On each of two wrist motors of a robot a pulley drives a 9 mm wide HTD 5M belt to a larger one, of 38 teeth at 1.9:1 in one place and 25 teeth at 1.25:1 in the other; 800 are needed a year. The motor's shaft is 8 mm thick and ends 17 mm from its flange, with a 3 mm key from 6.5 to 16.5 mm that stands 5.2 mm from the axis; the mounting plate's face is at 4.8 mm, and another belt crosses at 20 mm. It runs at up to 6,000 rpm and passes 1 N m, and the belt is slipped on from the shaft's free end; the larger pulley guides the belt's edge on the side away from the motor.

Both ratios come out at 20 teeth. I turn the pulley from 6061 aluminium, which keeps the inertia at 6,000 rpm low, and mill the grooves. Their mouths are rounded to 0.5 mm for the root of the belt's tooth.

The toothed part is 30.7 mm across and 10 mm wide, 1 mm more than the belt. One lip, 35.2 mm across and 1.2 mm thick, stands on the motor's side. The larger pulley guides the other edge, so the free end stays open for slipping the belt on. The lip is a ring of its own, of the same aluminium, with a 26 mm bore. In one piece with the teeth it would stop the cutter: one as wide as the groove leaves a radius of 1.6 mm there, and the belt runs within 1 mm of the lip. So the grooves, 26.5 mm across their bottoms, are milled right through, and the ring is then pressed (H7/p6) with retaining compound on a 26 mm seat at the motor's end. The model shows the two pressed together, as one solid.

The key carries 1 N m / 4 mm = 250 N over about 10 × 1.2 mm, or 21 MPa, which aluminium takes. An M3 set screw presses on the key. It enters through the bottom of a groove and sits below it, clear of the belt.

The model, in CadQuery:

```python
"""Small pulley with its lip ring. Its teeth start at z = 0, which is 6.5 mm from the motor's flange; +z points to the shaft's free end."""

import math
import cadquery as cq

LEAD = 0.3  # lead-in chamfer
KEY_WIDTH, KEY_WAY = 3, 5.4  # DIN 6885; the hub's keyway, from the axis
BELT_PITCH = 5
TOOTH_W = 10
PULLEY_LIP = 1.2  # a ring of its own, pressed on a 26 mm seat (H7/p6) once the grooves are milled right through; the two are drawn as one
GROOVE = (3.175, 2.1)
GROOVE_MOUTH = 0.5  # ISO 13050 H5M: this radius takes the root of the belt's tooth
TEETH = 20
BORE = 8
SET_SCREW = 3

pulley_d = round(TEETH * BELT_PITCH / math.pi - 1.14, 1)
groove_foot = pulley_d / 2 - GROOVE[1] + GROOVE[0] / 2

# Stepped outside and bore, every outer corner with its lead-in chamfer
r, lip_r, bore_r = pulley_d / 2, pulley_d / 2 + 2.25, BORE / 2
body = (
    cq.Workplane("XZ")
    .polyline([
        (bore_r + LEAD, -PULLEY_LIP),
        (lip_r - LEAD, -PULLEY_LIP),
        (lip_r, -PULLEY_LIP + LEAD),
        (lip_r, -LEAD),
        (lip_r - LEAD, 0),
        (r, 0),
        (r, TOOTH_W - LEAD),
        (r - LEAD, TOOTH_W),
        (bore_r + LEAD, TOOTH_W),
        (bore_r, TOOTH_W - LEAD),
        (bore_r, -PULLEY_LIP + LEAD),
    ])
    .close()
    .revolve(360, (0, 0, 0), (0, 1, 0))
)

# Round grooves with rounded mouths, one of them on +x
section = (
    cq.Sketch()
    .circle(r)
    .parray(groove_foot, 0, 360, TEETH)
    .circle(GROOVE[0] / 2, mode="s")
    .reset()
    .vertices()
    .fillet(GROOVE_MOUTH)
    .reset()
)
teeth = cq.Workplane("XY").placeSketch(section).extrude(TOOTH_W)
gaps = cq.Workplane("XY").circle(r + 1).extrude(TOOTH_W).cut(teeth)

set_screw = (
    cq.Workplane("YZ", origin=(0, 0, TOOTH_W / 2))
    .circle(SET_SCREW / 2)
    .extrude(r - GROOVE[1] + 2)
)

keyway = (
    cq.Workplane("XY", origin=(0, 0, -PULLEY_LIP))
    .box(KEY_WAY, KEY_WIDTH, PULLEY_LIP + TOOTH_W, centered=(False, True, False))
)

result = body.cut(gaps).cut(set_screw).cut(keyway)
```
